A backhoe's boom turns on a 30 mm pin at its foot, and carries the dipper on another at its head. The same part is wanted at both joints, to hold the bushes in the member that sits between the boom's cheeks.

- The boom's pin bosses are 100 mm apart inside, and the joint should have about 0.5 mm of play at each side.
- At the foot it is welded through two 9.53 mm plates, 80 mm apart inside. At the head, through two 6.35 mm plates, 76 mm apart.
- Bushes: two wrapped bronze ones, 30 x 34 x 40 mm, for H7 seats, replaceable.
- Load: up to 57 kN across the pin, reversing.
- Greased, but in mud.
- Two a machine, 800 a year.

One sleeve can serve both joints if its length comes from the boom's bosses and not from the plates it is welded into. It is 99 mm long, 0.5 mm clear at each end. At the foot it ends flush with the plates; at the head it stands about 5 mm proud.

Two 40 mm bushes sit 1 mm inside the ends, with 17 mm between them. Both pairs of plates then lie over the bushes, so the load goes straight outward and hardly bends the tube. The bushes see 57,000 / (2 x 40 x 30) = 24 MPa.

It is S355, 50.8 mm outside. With the 34 mm bore that leaves an 8.4 mm wall to weld to. Weld heat would still distort a finished seat, so the bore is turned 0.8 mm small and bored to size afterwards. The ends have 1 mm chamfers.

The part in CadQuery (millimetres):

```python
"""Boom cross tube."""

import cadquery as cq

HEAVY_D = 50.8
HEAVY_BUSH_D = 34
BOSS_EDGE = 1
END_PLAY = 0.5
BOOM_GAP = 50
BOOM_TUBE_L = 2 * (BOOM_GAP - END_PLAY)
d = HEAVY_D
bore = HEAVY_BUSH_D
length = BOOM_TUBE_L

result = (
    cq.Workplane("XY")
    .circle(d / 2)
    .circle(bore / 2)
    .extrude(length)
    .edges("%CIRCLE")
    .chamfer(BOSS_EDGE)
)
```
